A folding sensor boom is fixed to a satellite's lower deck by a round spigot at its root. Design the bracket that holds the spigot.

Datum: the deck's upper face, and the plane of the spigot's shoulder.

- Spigot: 21.45 mm across, 30 mm long, parallel to the deck at a height of 86.9 mm, pointing inboard.
- It has a 5.03 mm cross hole, 15 mm from the shoulder. This hole must end up leaning 19 degrees from the deck's normal, with its top to the left as seen from outside the deck, looking inboard, since it sets the plane in which the boom swings.
- The deck's edge lies 17 mm inboard of the shoulder. The deck is sandwich panel, 25 mm thick, and takes M5 inserts anywhere well inside its edge.
- Loads: 100 N at the spigot in any direction at launch; 9 N m about the boom's hinge when it latches open.
- No play may remain. The boom must come off for service.

Two are required each year.

The shoulder stands outside the deck, so the bracket has to reach back. Its upright, 60 mm wide and 30 mm thick, holds the spigot over its full length, and a 10 mm foot runs 104 mm inboard. The four M5 holes are 64 and 94 mm from the shoulder, so the inserts lie well inside the edge. The corner between foot and upright is filled by a slope over the full width, which stiffens it.

A pin fixes the angle: its hole crosses the 21.5 mm bore at a right angle, 15 mm in, leans 19 degrees from the deck's normal, and grips a 5 mm dowel. The bore has 0.05 mm of play, and an M6 set screw from the side takes that up. Both come out again for service.

100 N at 87 mm bends the foot at its first holes by about 11 MPa, so stiffness, not strength, justifies the section. Two pieces don't pay for a casting. I mill the profile from one side in 6061, then ream bore and pin hole in a jig.

The model, in FreeCAD:

```python
"""Root bracket."""

import math
import FreeCAD as App
import Part
from FreeCAD import Vector

CLEAR = {3: 3.4, 4: 4.5, 5: 5.5, 6: 6.6, 8: 9, 10: 10.5}
DECK = 610
HINGE_OFFSET = 25
CROSS_PIN_D = 5
BRACKET_PIN_L = 50
BRACKET_PIN_HOLE = 21
CROSS_GRIP = CROSS_PIN_D - 0.02
ROOT = (-110, -750, 705)
BOOM_TILT = 19
BRACKET_W, BRACKET_T, BRACKET_FOOT, BRACKET_FOOT_T, BRACKET_HOLES = 60, 30, 104, 10, ((-18, 18), (64, 94))
BRACKET_BORE, BRACKET_HEAD = 21.5, 24


def sin(degrees):
    return math.sin(math.radians(degrees))


def grid(xs, ys):
    return [(x, y) for x in xs for y in ys]


def bracket_pin(height, lean):
    """The middle of a bracket's bore, with z along its cross pin."""
    return App.Placement(Vector(0, BRACKET_T / 2, height), App.Rotation(Vector(0, 1, 0), lean))


ROOT_HEIGHT = ROOT[2] - HINGE_OFFSET * sin(BOOM_TILT) - DECK
height = ROOT_HEIGHT
lean = -BOOM_TILT

top = height + BRACKET_HEAD
points = [(0, 0), (BRACKET_FOOT, 0), (BRACKET_FOOT, BRACKET_FOOT_T), (BRACKET_T + 18, BRACKET_FOOT_T),
          (BRACKET_T, height - BRACKET_HEAD), (BRACKET_T, top - 4), (BRACKET_T - 4, top),
          (4, top), (0, top - 4), (0, 0)]
profile = Part.Face(Part.makePolygon([Vector(-BRACKET_W / 2, y, z) for y, z in points]))
bracket = profile.extrude(Vector(BRACKET_W, 0, 0))

# Round the two bends between the foot and the head
bends = [Vector(0, BRACKET_T + 18, BRACKET_FOOT_T), Vector(0, BRACKET_T, height - BRACKET_HEAD)]
bracket = bracket.makeFillet(11, [e for e in bracket.Edges
                                  if any((e.CenterOfMass - p).Length < 0.01 for p in bends)])

bore = Part.makeCylinder(BRACKET_BORE / 2, BRACKET_T, Vector(0, 0, height), Vector(0, 1, 0))
cross_pin = Part.makeCylinder(CROSS_GRIP / 2, BRACKET_PIN_L + BRACKET_PIN_HOLE, Vector(0, 0, -BRACKET_PIN_HOLE))
cross_pin = cross_pin.transformed(bracket_pin(height, lean).toMatrix())
side_hole = Part.makeCylinder(3, BRACKET_W / 2, Vector(0, BRACKET_T / 2, height), Vector(1, 0, 0))
foot_holes = [Part.makeCylinder(CLEAR[5] / 2, BRACKET_FOOT_T + 1, Vector(x, y, 0))
              for x, y in grid(*BRACKET_HOLES)]

for hole in [bore, cross_pin, side_hole] + foot_holes:
    bracket = bracket.cut(hole)

result = bracket.removeSplitter()
Part.show(result)
```
